Worktop for a double vanity, 1,000 a year, white and wipeable. The origin is the middle of its rear edge, on the wall.

Underneath, 12 mm wide silicone beads, 1 mm thick, support it along lines 21, 391 and 431 mm forward, and on uprights at 0 and 791 mm to either side. The cabinet below is 1,600 wide and 440 deep, and its drawer fronts stand 1.5 mm further forward; drips must fall clear of it all. Two basins are centred 400 mm to either side. Each stands on a rim 432 mm wide that runs from the wall to 331 mm forward, and has an 80 mm round boss for its waste, 240 mm forward. A hand must reach the tap fixing, 47 mm forward, from below; the cabinet's rear structure fills the first 30 mm.

Leaning on a basin puts 1.2 kN on the rim's front line. Temperature varies by 20 °C. The piece should weigh under 15 kg.

Weight rules out stone: about 10.3 litres at 2.6 kg/l is 27 kg. Acrylic at 1.2 kg/l gives 12 kg. A sheet of 15 mm is routed to 1,620 × 450 mm, 10 mm over the cabinet at the front and both sides and 8.5 mm over the drawer fronts, then polished.

Drips fall clear because of a groove in the underside, 5 mm wide and 3 mm deep, 2 mm in from the front and side edges. Under a flat underside a hanging drop, about 5 mm wide, creeps back to the cabinet. The groove's far side is 7 mm in, too far for a drop to bridge, and 1.5 mm clear of the drawer fronts. The groove sets the overhang: with only 5 mm over the cabinet, its far side would lie 3.5 mm behind the face of the drawer fronts.

The rim's front line lies 60 mm from the nearest bead, on a span of 370. Bending is 1,200 × 60 × 310 / 370 = 60 Nm, and over 432 mm of width that is 3.7 MPa.

A 90 mm round hole clears each waste boss by 5 mm. A 160 × 90 opening starts 30 mm from the wall and lets a hand up to the tap fixing. Its corners have a 20 mm radius, because acrylic cracks from sharp ones. Both openings stay inside the basin's rim and out of sight.

Front corners are rounded to 12 mm and the upper edge to 2 mm. Each end moves about 1 mm with temperature, which the beads must take.

The part in OpenSCAD (millimetres):

```openscad
// Top.

$fn = 96;

WIDTH = 1600;
DEPTH = 440;
BOARD = 18;
RAIL_SETBACK = 12;  // from the wall to the cabinet's rear rail, which is BOARD thick
HANGER_Y = -RAIL_SETBACK - BOARD;
TOP_T = 15;
OVERHANG = 10;
TOP_CORNER = 12;
TOP_EASE = 2;
// groove in the underside, along the front and side edges
DRIP_INSET = 2;
DRIP_W = 5;
DRIP_DEEP = 3;
// a hand reaches the mixer's fixing from the cabinet
WASTE_OPENING = 90;
HAND_OPENING = [160, 90];
HAND_R = 20;
BASIN_X = 400;
WASTE_Y = -240;

eps = 0.01;

// The top's plan, drawn in at the front and sides, and extended past the wall by back.
module inset_plan(inset, back = 0) {
    w = WIDTH + 2 * (OVERHANG - inset);
    d = DEPTH + OVERHANG - inset;
    r = TOP_CORNER - inset;
    hull() {
        for (x = [-w / 2 + r, w / 2 - r])
            translate([x, -d + r])
                circle(r = r);
        translate([-w / 2, -1])
            square([w, 1 + back]);
    }
}

module top() {
    // The upper edges are eased all round, the back included.
    hull()
        for (a = [0 : 360 / $fn : 90])
            linear_extrude(height = TOP_T - TOP_EASE * (1 - sin(a)))
                offset(delta = -TOP_EASE * (1 - cos(a)))
                    inset_plan(0);
}

module waste_openings() {
    for (x = [-BASIN_X, BASIN_X])
        translate([x, WASTE_Y, -eps])
            cylinder(d = WASTE_OPENING, h = TOP_T + 2 * eps);
}

hand_y = HANGER_Y - HAND_OPENING[1] / 2;

module hand_openings() {
    for (x = [-BASIN_X, BASIN_X])
        translate([x, hand_y, -eps])
            linear_extrude(height = TOP_T + 2 * eps)
                offset(r = HAND_R)
                    square([HAND_OPENING[0] - 2 * HAND_R, HAND_OPENING[1] - 2 * HAND_R], center = true);
}

module drip_groove() {
    translate([0, 0, -eps])
        linear_extrude(height = DRIP_DEEP + eps)
            difference() {
                inset_plan(DRIP_INSET, back = eps);
                inset_plan(DRIP_INSET + DRIP_W, back = 2 * eps);
            }
}

difference() {
    top();
    waste_openings();
    hand_openings();
    drip_groove();
}
```
